Two jaws grip the comb in our bead processor, each on a shaft that turns 29 degrees to let go. Design the shaft.

Measure y along its axis from the comb's middle. It turns in 5 mm bores through two bars, each 8 mm thick, with inner faces at y = ±64.2. The jaw is a thin sheet that must lie flat against the shaft, 3.29 mm from the axis, and has holes for M2.5 at y = ±48. On the opposite side the frame's arm is 5 mm from the axis.

A 2 x 20 mm pin at y = 91 points away from the jaw. A finger lifts it 13 mm from the axis, with up to 13 N, against the jaw's spring. Behind y = 88 a carriage lies 4 mm below the axis, and at y = 96 a bush stands in the way.

The shaft must not wander along its axis. Splashes and ethanol reach it. Two per machine, 800 a year.

This is a round part that runs in plain bores near liquids, so I turn it from stainless 303, which cuts well, and passivate it.

The body is 8 mm in diameter, which leaves 1 mm to the arm. Its shoulders lie 0.1 mm inside each bar and keep the shaft in place lengthwise. The journals are 4.96 mm, for 0.04 mm of play in the bores.

A flat milled along the body, 3.29 mm from the axis, gives the jaw its seat and its angle. Two M2.5 threads run through the body there, in 7.3 mm of metal.

The rear journal runs on to y = 94, past the pin but short of the bush, and passes 1.5 mm above the carriage. The pin is pressed into a reamed 1.98 mm hole, square to the flat, so that pin and jaw keep their angle to each other. Lifted with 13 N, 19 mm behind the bar, the journal bends with 0.25 N m, or about 20 MPa.

CAD program (CadQuery, mm):

```python
"""Gripper shaft. It lies along z, from the comb's middle: the brief's y is z here, and the jaw is on the +x side.

JAW_PIN_Y counts from the machine's axis, which lies STATION_R in front of the comb's middle.
"""

import cadquery as cq

THIN = 0.61
STATION_R = 187
BAR_Y = 68.2
BAR_W = 8
PIVOT = (47, 6)
JOURNAL_D = 5
WEB_X = 43.1
JAW_SCREW_Y = 48
JAW_PIN = (2, 20)
JAW_PIN_Y = 278
SIDES = (1, -1)


def turned(*profile):
    """A round piece from its profile of (radius, z)."""
    return cq.Workplane("XZ").polyline(profile).close().revolve(360, (0, 0, 0), (0, 1, 0))


def bores(places, d):
    """Holes along x, to be subtracted, from their places (y, z)."""
    return cq.Workplane("YZ").pushPoints(places).circle(d / 2).extrude(10, both=True)


SHAFT_L = BAR_Y - BAR_W / 2 - 0.1
JOURNAL_R = JOURNAL_D / 2 - 0.02
JOURNALS = [[(JOURNAL_R - 0.3, s * end), (JOURNAL_R, s * (end - 0.3)), (JOURNAL_R, s * SHAFT_L), (4, s * SHAFT_L)] for s, end in zip(SIDES, (JAW_PIN_Y + 3 - STATION_R, SHAFT_L + 7))]
SHAFT_FLAT = PIVOT[0] - WEB_X - THIN

result = (
    turned((0, JOURNALS[0][0][1]), *JOURNALS[0], *JOURNALS[1][::-1], (0, JOURNALS[1][0][1]))
    .cut(cq.Workplane("XY").box(10, 10, 2 * BAR_Y).translate((SHAFT_FLAT + 5, 0, 0)))
    .cut(bores([(0, s * JAW_SCREW_Y) for s in SIDES], 2.5))
    .cut(bores([(0, JAW_PIN_Y - STATION_R)], JAW_PIN[0] - 0.02))
)
```
